Please design the sliding screw that tightens the chain of a pipe vise. A turning nut pulls it; it must not turn itself.

The datum is the cross pin that joins it to the chain: 9.8 mm in diameter, 30 mm long, its ends running in grooves of the housing, which stop the turning. The end link on that pin is two 3 mm plates side by side, with 9 mm end radii. The housing's bore is 24 mm.

The nut is Tr 18 x 4, right-handed and 33 mm long. Its near face is 59 mm from the pin when the chain is slack. At the end of the 45 mm stroke it is 14 mm away, and there the screw itself must stop the travel.

The pull reaches 10 kN, with 17 N m of thread torque. It runs greased, in oily dirt, 3,000 a year.

Medium carbon steel C45 is enough: the weakest section, about 70 mm² beside the fork's cross hole, sees 10,000 / 70 = 143 MPa. The screw is turned and threaded from bright bar, then slit and cross drilled on the mill, and zinc plated.

The fork end is 21 mm across, 1.5 mm clear of the bore all round. Its 7 mm slot takes the 6 mm link and runs 10 mm past the pin, so the link's 9 mm end swings free. The cross hole is 10 mm, loose on the pin.

The fork's shoulder is 14 mm from the pin and meets the nut at the end of the stroke, so no separate stop is needed. A 7 mm relief behind it lets the threading tool run out. The tip is 78 mm from the pin. With the chain slack, 78 - 59 = 19 mm of screw is still inside the nut, about three and a half full turns after the chamfers.

CAD program (FreeCAD, mm):

```python
"""Chain screw."""

import math

import FreeCAD as App
import Part
from FreeCAD import Vector

PIN_HOLE = 10
THREAD_D, LEAD, THREAD_ANGLE = 18, 4, 30  # Tr 18 x 4, ISO 2904
SCREW_CORE = 13.5
SCREW_GROOVE = 1.4
FORK_D, FORK_SLOT, RELIEF, RELIEF_D = 21, 7, 7, 13.2
FORK_END, FORK_DEPTH, SHOULDER, SCREW_L = 9, 10, 14, 78  # from the screw pin
SCREW_TURNS = 16
SCREW_CHAMFER = 2.5
CENTRE_DEPTH = 2.4
SCREW_START = SHOULDER + LEAD  # where the thread groove starts, within the relief


def thread_groove(root, crest, width, start, turns):
    """The turns of a right-handed trapezoidal groove; the first starts on +x at z = start."""
    beyond = crest + 0.3
    mouth = width / 2 + (beyond - root) * math.tan(math.radians(THREAD_ANGLE / 2))
    profile = Part.makePolygon([
        Vector(root, 0, -width / 2), Vector(beyond, 0, -mouth),
        Vector(beyond, 0, mouth), Vector(root, 0, width / 2),
        Vector(root, 0, -width / 2),
    ])
    helix = Part.Wire(Part.makeLongHelix(LEAD, turns * LEAD, root, 0))
    groove = helix.makePipeShell([profile], True, True)
    return groove.translated(Vector(0, 0, start))


fork, neck, crest, run = FORK_D / 2, RELIEF_D / 2, THREAD_D / 2, SHOULDER + RELIEF
outline = [
    (0, -FORK_END), (fork - 1, -FORK_END), (fork, 1 - FORK_END), (fork, SHOULDER),
    (neck, SHOULDER), (neck, run), (crest, run + crest - neck),
    (crest, SCREW_L - SCREW_CHAMFER), (crest - SCREW_CHAMFER, SCREW_L),
    (CENTRE_DEPTH * math.tan(math.radians(30)), SCREW_L), (0, SCREW_L - CENTRE_DEPTH),  # the centre hole in its tip
    (0, -FORK_END),
]
section = Part.Face(Part.makePolygon([Vector(r, 0, z) for r, z in outline]))
screw = section.revolve(Vector(0, 0, 0), Vector(0, 0, 1), 360)
screw = screw.cut(thread_groove(SCREW_CORE / 2, crest, SCREW_GROOVE, SCREW_START, SCREW_TURNS))

fork_slot = Part.makeBox(
    FORK_SLOT, 2 * FORK_D, FORK_END + FORK_DEPTH, Vector(-FORK_SLOT / 2, -FORK_D, -FORK_END)
)
pin_hole = Part.makeCylinder(PIN_HOLE / 2, 2 * FORK_D, Vector(-FORK_D, 0, 0), Vector(1, 0, 0))

result = screw.cut(fork_slot).cut(pin_hole)
Part.show(result)
```
